A hydraulic cylinder of C45 steel, 360 mm in outside diameter, hangs through a plate shear's frame and pushes down, so the cylinder itself is driven up with as much as 940 kN; this part ties it to its seat, a steel plate 80 mm thick with a 360.2 mm opening that can be threaded wherever needed. From the cylinder's axis, in the seat's top face, there is room from x = -297 to 263 mm and y = -240 to 240 mm, and a valve on the cylinder's rear comes down to 82 mm above the seat. The finished cylinder, about 430 kg, is lowered in by crane, and 60 a year are needed.

The load tries to lift the flange off its seat, so screws and welds must carry it. Six M30 screws take 157 kN each, or 280 MPa on 561 mm², which suits high-strength cap screws. They stand close round the cylinder to keep the bending lever to 25 mm at four of them and 30 mm at the other two.

The flange is S235 plate, 490 × 400 × 80 mm, which welds well and stays under the valve. The bore is 360.2 mm, with a bevel 7 mm wide and 12 mm deep at each end for a weld to the cylinder. Over two seams of 1131 mm the shear is 940,000 / (2 × 12 × 1131) = 35 MPa. The cylinder's C45 would harden and crack beside a cold weld, so both pieces are preheated to 200 to 300 °C, welded with low-hydrogen filler and cooled slowly.

Both welds are dressed flush. Below, a bead would hold the flange off its seat; above, four of the screw heads come within 3 mm of the cylinder. The blank is cut from plate, then bore and bevels are turned together. Two M16 threads at opposite corners take eye bolts for the crane.

The part in CadQuery (millimetres):

```python
"""Large flange. Both welds to the barrel lie in bevels and are dressed flush, clear of the seat below and of the bolts' heads above."""

import cadquery as cq

LARGE = (360, 275)
FLANGE, FLANGE_HOLE = (490, 400, 80), 33
FLANGE_BEVEL = (7, 12)  # for the welds to the barrel: width, depth
FLANGE_BOLTS = [(x, y) for x in (-122, 122) for y in (-165, 165)] + [(-210, 0), (210, 0)]
FLANGE_EYE, FLANGE_EYES = 16, [(-200, -120), (200, 120)]  # threads for eye bolts
PITCH = 2


size = LARGE

bore, (width, depth) = size[0] + 0.2, FLANGE_BEVEL
end = [(bore / 2, depth), (bore / 2 + width, 0), (0, 0)]
opening = (
    cq.Workplane("XZ")
    .polyline(end + [(r, FLANGE[2] - z) for r, z in end[::-1]])
    .close()
    .revolve(360, (0, 0, 0), (0, 1, 0))
)

flange = (
    cq.Workplane("XY")
    .box(*FLANGE, centered=(True, True, False))
    .edges("|Z")
    .fillet(60)
    .cut(opening)
    .faces(">Z")
    .workplane(origin=(0, 0, 0))
    .pushPoints(FLANGE_BOLTS)
    .hole(FLANGE_HOLE)
    # Blind threads, drilled three pitches deeper.
    .faces(">Z")
    .workplane(origin=(0, 0, 0))
    .pushPoints(FLANGE_EYES)
    .cboreHole(FLANGE_EYE - PITCH, FLANGE_EYE, 30, 30 + 3 * PITCH)
)

result = flange
```
